People haul this pool robot in by its cable. The holder takes that pull at the front corner: 150 N, forward and up at 45°.

Datum: x from the centre plane, y rearward, z above the floor.
- Cable: 7.5 in diameter, comes down at x −121.5, y −181, bends at radius 23 and leaves rearward at z 93.5, veering 25° toward the middle. A clamp on the chassis grips it at y −137.
- Rubber strain relief on that axis: 19.5 in diameter, z 114 to 167. Below z 114 it has a neck of 11, 3.5 long, then a collar of 13.8.
- Chassis bosses for 4.2 screws, tops at z 110.6 to 110.7: (−102, −169), (−122.5, −158), (−99, −154). Chassis ledge at z 88; from y −171.5 it falls forward, to z 85.5 at its front edge, y −183.5.
- Front wheel: outside x −131, radius 59.5 about y −140, z 63.
- Chassis cheek beside that wheel: inner face at x −127, radius 55.5 about the same axis; above the ledge it reaches no further forward than y −170.
- Shell and handle are notched round the cable's upright axis: radius 13.2 at z 110, 14.1 at z 165.
- The shell's lower edge runs from x −113, z 116 to x −77, z 81. Cover the gap under it, behind y −182.

Sun, pool water. 60,000 pieces yearly.

The pull arrives where the cable turns, so the holder is built round that corner. PP-GF30 gives the stiffness and does not soften in water. It must be a black, UV-stabilised grade, for plain PP turns brittle in the sun. It is injection moulded, with a slide for the hollow under the roof.

A roof 3.5 mm thick lies on the three bosses. The relief's neck sits in a 10.9 mm hole in it, and the collar catches underneath. With the cable through its bore, the collar can't fold and slip out.

Above the roof, a half-round cradle supports the back of the relief up to z 165, and a 2.4 mm gusset ties it to the roof. Below, a rounded nose covers the cable's bend. Its hollow opens to the rear and flares by 25°, the way the cable leaves.

An apron 2.6 mm thick at y −178.5 closes the gap under the shell's sloping edge. Nose and apron end at z 88.4. The ledge falls toward its front, so a slit of about 2 mm stays open under them. The wheel's side is cut clear.

CAD program (build123d, mm):

```python
"""Cable holder. Its roof stands on three bosses of the chassis, and takes the cable's pull where the cable turns."""

import math
from build123d import *

DRAFT = 0.6  # degrees, on the tall walls along a pull
LEAN = math.tan(math.radians(DRAFT))
FAR = 400  # beyond the product
BIG_CLEAR = 4.6
AXLE_Y, AXLE_Z, WHEEL_X = 140, 63, 131
FLANGE_RADIUS = 59.5
BRUSH_RADIUS, BRUSH_Z = 44, 40  # the front brush turns under the chassis ledge, and sets its height
HOOD_RADIUS = BRUSH_RADIUS + 1
CHEEK_RADIUS = 55.5
HOOD_TOP = BRUSH_Z + HOOD_RADIUS + 3
RELIEF_X, RELIEF_Y, RELIEF_DIAMETER, RELIEF_BOTTOM, RELIEF_TOP = -121.5, -181, 19.5, 114, 167
CABLE_VEER = 25
HOLDER_SCREWS, HOLDER_THICK = [(-102, -169), (-122.5, -158), (-99, -154)], 3.5
HOLDER_SEAT_Z, APRON_Y = RELIEF_BOTTOM - HOLDER_THICK, -178.5
RELIEF_NECK = 11
RELIEF_COLLAR = 13.8


def outline(*corners):
    """A face through corners (u, v), or (u, v, radius) where the corner is rounded."""
    marks = []
    for before, corner, after in zip(corners[-1:] + corners[:-1], corners, corners[1:] + corners[:1]):
        at = Vector(corner[:2])
        if len(corner) == 2:
            marks.append([at])
            continue
        a, b = (Vector(before[:2]) - at).normalized(), (Vector(after[:2]) - at).normalized()
        half = math.radians(a.get_angle(b)) / 2
        leg, bulge = corner[2] / math.tan(half), corner[2] / math.sin(half) - corner[2]
        marks.append([at + a * leg, at + (a + b).normalized() * bulge, at + b * leg])
    edges = []
    for mark, following in zip(marks, marks[1:] + marks[:1]):
        if len(mark) == 3:
            edges.append(Edge.make_three_point_arc(*mark))
        edges.append(Edge.make_line(mark[-1], following[0]))
    face = Face(Wire(edges))
    return face if face.normal_at().Z > 0 else -face


def mirrored(*corners):
    """The corners of a symmetric outline, from those of its right half."""
    return [*corners, *((-c[0], *c[1:]) for c in reversed(corners))]


def lofted(*faces, ruled=True):
    return Solid.make_loft([f.outer_wire() for f in faces], ruled)


class Post(BasePartObject):
    """A round boss or hole along z: diameter d at its root, drafted toward its tip."""

    def __init__(self, d, root, tip, draft=DRAFT, mode=Mode.ADD):
        top = d / 2 - abs(tip - root) * math.tan(math.radians(draft))
        section = Plane.XZ * outline((0, root), (d / 2, root), (top, tip), (0, tip))
        super().__init__(Solid.revolve(section, 360, Axis.Z), mode=mode)


class Rib(BasePartObject):
    """A plate in the xz plane through corners (x, z): thick at the height root, drafted away from it."""

    def __init__(self, corners, thick, root, rotation=(0, 0, 0), mode=Mode.ADD):
        face = Plane.XZ * outline(*corners)
        low, high = face.bounding_box().min.Z - 1, face.bounding_box().max.Z + 1
        heights = [low, root, high] if low + 2 < root < high - 2 else [low, high]
        wedge = Plane.YZ * outline(*mirrored(*((thick / 2 - abs(z - root) * LEAN, z) for z in heights)))
        plate = Solid.extrude(Pos(0, -thick, 0) * face, (0, 2 * thick, 0)) & Solid.extrude(Pos(-FAR, 0, 0) * wedge, (2 * FAR, 0, 0))
        super().__init__(plate, rotation=rotation, mode=mode)


def turned(*corners):
    """A solid of revolution about z through corners (radius, z)."""
    return Solid.revolve(Plane.XZ * outline(*corners), 360, Axis.Z)


def across(corners, x0=-FAR, x1=FAR):
    """A prism along x through corners (y, z)."""
    return Solid.extrude(Plane.YZ.offset(x0) * outline(*corners), (x1 - x0, 0, 0))


def sideways(side, y, z, x=0, turn=0):
    """The frame of a piece on an axis along x: its z points outward on that side."""
    return Plane((side * x, y, z), (0, 1, 0), (side, 0, 0)).location * Rot(0, 0, turn)


def wheel_arch(side=1, depth=5):
    """Clears a front wheel and, if it is deep, its cheek."""
    return sideways(side, -AXLE_Y, AXLE_Z, WHEEL_X) * turned((0, -depth), (CHEEK_RADIUS + 0.5, -depth), (FLANGE_RADIUS + 0.8, -0.8), (FLANGE_RADIUS + 0.8, 30), (0, 30))


NOSE_ROWS = [(HOOD_TOP + 0.4, 3, 4.5), (94, 2, 7.2), (103, 0.7, 9.2), (HOLDER_SEAT_Z, 0, RELIEF_DIAMETER / 2)]  # height, shift and radius of the holder's nose


def holder_nose():
    return lofted(*(Face(Wire.make_circle(r, Plane((RELIEF_X + dx, RELIEF_Y, z)))) for z, dx, r in NOSE_ROWS), ruled=False)


def holder_seat(y):
    """The underside of the holder's roof, which is drafted toward the back."""
    return HOLDER_SEAT_Z + (y - RELIEF_Y) * LEAN


def under_roof():
    return across([(-FAR, 0), (0, 0), (0, holder_seat(0)), (-FAR, holder_seat(-FAR))])


def holder_gate(reach=45):
    """The nose's hollow: it opens toward the back, and flares the way the cable goes."""
    def section(z, dx, r, tilt):
        spots = [(r, 0), (r + reach * math.tan(math.radians(CABLE_VEER)), reach), (-r - reach * LEAN, reach), (-r, 0)]
        edges = [Edge.make_three_point_arc((-r, 0), (0, -r), (r, 0)), *(Edge.make_line(a, b) for a, b in zip(spots, spots[1:]))]
        return Pos(RELIEF_X + dx, RELIEF_Y, z) * Rot(tilt * DRAFT, 0, 0) * Face(Wire(edges))

    return lofted(section(91, 2.5, 3.4, -1), section(94, 2, 4.7, 0), section(103, 0.7, 6.7, 0), section(HOLDER_SEAT_Z, 0, RELIEF_COLLAR / 2 + 0.3, 1))


def holder_roof():
    (ax, _), (bx, _), (cx, cy) = HOLDER_SCREWS
    plan = outline((bx - 3.9, APRON_Y - 1.5), (ax + 6, APRON_Y - 1.5, 1), (cx + 4.6, cy + 4.6, 4), (bx - 3.9, cy + 4.6, 3))
    return Solid.extrude(Pos(0, 0, RELIEF_BOTTOM) * plan, (0, 0, -5)) - under_roof()


r, foot = RELIEF_DIAMETER / 2, HOOD_TOP + 0.4
with BuildPart() as holder:
    add(holder_nose())
    with Locations((RELIEF_X, RELIEF_Y)):
        Post(2 * r, HOLDER_SEAT_Z, RELIEF_BOTTOM)
    cradle = turned((r - 1.5, HOLDER_SEAT_Z - 5), (r + 2.9, HOLDER_SEAT_Z), (r + 2.3, RELIEF_TOP - 2), (r + 0.7, RELIEF_TOP - 2), (r + 0.1, RELIEF_BOTTOM), (r - 1.5, RELIEF_BOTTOM))
    add(Pos(RELIEF_X, RELIEF_Y) * (cradle & across([(1.5, 100), (FAR, 100), (FAR, 170), (3, 170), (1.4, HOLDER_SEAT_Z)])))
    add(holder_roof())
    with Locations((RELIEF_X + 7, 0)):  # gusset behind the cradle
        Rib([(RELIEF_Y + 8.5, HOLDER_SEAT_Z + 1), (RELIEF_Y + 26, HOLDER_SEAT_Z + 1), (RELIEF_Y + 26, RELIEF_BOTTOM), (RELIEF_Y + 8.5, RELIEF_BOTTOM + 20)], 2.4, RELIEF_BOTTOM, (0, 0, 90))
    with Locations((0, APRON_Y)):  # apron behind the shell's sloping edge
        Rib([(RELIEF_X + 6, foot), (-77.2, foot), (-77, 98), (-96, HOLDER_SEAT_Z + 0.3), (RELIEF_X + 5, HOLDER_SEAT_Z + 0.3)], 2.6, HOLDER_SEAT_Z)
    add([holder_gate(), wheel_arch(-1, 1)], mode=Mode.SUBTRACT)
    with Locations((RELIEF_X, RELIEF_Y)):
        Post(RELIEF_NECK - 0.1, HOLDER_SEAT_Z - 1, RELIEF_BOTTOM, 0, mode=Mode.SUBTRACT)
    with Locations(*HOLDER_SCREWS):
        Post(BIG_CLEAR, HOLDER_SEAT_Z, RELIEF_BOTTOM, 0, mode=Mode.SUBTRACT)

result = holder.part
```
